Two arms, 120 a year, carry a stainless fork carriage on its lift nut. Positions are from the truck's nose (x) and floor (z), forks down. Each joins the carriage's back at x 310, an 8 mm beam at z 290 to 298 running from x 252 to 310, and another with its underside at z 440. It holds a 12 mm nut plate at x 158 to 242, z 362 to 374, which loads it with up to 7 kN at x 200 if the lift jams. A fixed apron at x 245 to 248 reaches down to z 325 on the arm when the forks are up. A 21 mm conduit crosses at (186, 300), and a bridge lies below z 261. Proximity switches watch it at (166, 330) and, after 130 of lift, at (192, 505); there its top meets a stop at z 515. Two cables pass at (282, 362).

The arm has to reach forward under the apron and come up again to the nut plate, so it is a hook cut from 8 mm stainless plate, weldable to the carriage.

Its throat is under the apron's slot, whose floor at z 320 is 5 below the apron. With the lower edge at 266, 54 mm of depth is left: 7 kN x 53 mm over 3,890 mm³ is 95 MPa, with the beam welded into its slot. The slot's corners have a radius of 11, except the front one at the floor, which has 6. With the forks up, it clears the apron's lower front edge by 2.8; a radius of 11 would leave 1.0 there, too little for a welded carriage. The throat keeps its 54.

An 8.4 slot from the back slides over the lower beam and locates the arm for welding. The nose's underside rises to 330 and clears the conduit by 6.

The top at 385 meets the stop exactly at 130 of lift. A switch there would trip 10 early, so a notch 24 wide and 10 deep gives it an edge at the right height. The lower edge serves the other switch. A 24 hole takes the cables in a grommet.

CAD program (build123d, mm):

```python
"""Nut arm, drawn flat: x from the truck's nose, y up from the floor. Slotted over the lower beam; a conduit passes under its nose."""

from build123d import *

LENGTH = 913
FORK_LENGTH = 595
HEEL = LENGTH - FORK_LENGTH
STROKE = 130
TAB_PLAY = 0.4
MAST_FRONT = 170
MAST_DEEP = 75
MAST_BACK = MAST_FRONT + MAST_DEEP
BRIDGE_LOW = 249
BRIDGE_T = 12
BRIDGE_TOP = BRIDGE_LOW + BRIDGE_T
BEAM_WAY = 24
CARRIAGE_TOP = 448
CARRIAGE_FRONT = 252
BACK_T = 8
BEAM_T = 8
BEAM_LOW = 290
BACK_X = HEEL - BACK_T
CROOK_Z, HORN_BACK = 320, MAST_BACK - 3  # floor and front wall of the apron's slot
BEAM_CABLES = (282, 128)
ARM_T = 8
ARM_FRONT = 158
ARM_LOW = 330
ARM_TOP = 385
ARM_CABLES = (BEAM_CABLES[0], 362)
LIMIT_NOTCH = (24, 10)
LIMITS = [(166, ARM_LOW), (192, ARM_TOP - LIMIT_NOTCH[1] + STROKE)]
LIFT_X = 200


def polygon(points):
    """A face through the points; a third number rounds that corner."""
    turn = sum(a[0] * b[1] - a[1] * b[0] for a, b in zip(points, points[1:] + points[:1]))
    with BuildSketch() as face:
        Polygon(*[p[:2] for p in (points if turn > 0 else points[::-1])], align=None)
        for p in points:
            if len(p) > 2:
                fillet(face.vertices().sort_by_distance((p[0], p[1], 0))[0], p[2])
    return face.sketch


def holes(points, d):
    with Locations(*points):
        Circle(d / 2, mode=Mode.SUBTRACT)


def crook(root, low, r, front_r):
    """The slot in which the apron hangs, from its back to its front, eased at the bottom with radius r; the front corner has its own, to clear the apron's edge."""
    back, knee = HORN_BACK + 2 * r + 0.5, low + 1.5 * r
    return [(root, knee + back - root, 10), (back, knee, r), (back, low, r), (HORN_BACK, low, front_r)]


low, high, root, slot = BRIDGE_TOP + 5, CARRIAGE_TOP - BEAM_T, CARRIAGE_FRONT + 2, BEAM_LOW + BEAM_T + TAB_PLAY
with BuildPart() as arm:
    with BuildSketch():
        add(polygon([(ARM_FRONT, ARM_LOW, 4), (LIFT_X - 10, ARM_LOW, 10), (LIFT_X + 22, low, 10), (BACK_X, low), (BACK_X, BEAM_LOW), (CARRIAGE_FRONT, BEAM_LOW), (CARRIAGE_FRONT, slot), (BACK_X, slot),
                     (BACK_X, high), (root, high), *crook(root, CROOK_Z, 11, 6), (HORN_BACK, ARM_TOP, 4), (ARM_FRONT, ARM_TOP, 4)]))
        holes([ARM_CABLES], BEAM_WAY)
        with Locations((LIMITS[1][0], ARM_TOP)):
            RectangleRounded(LIMIT_NOTCH[0], 2 * LIMIT_NOTCH[1], 4, mode=Mode.SUBTRACT)
    extrude(amount=ARM_T)

result = arm.part
```
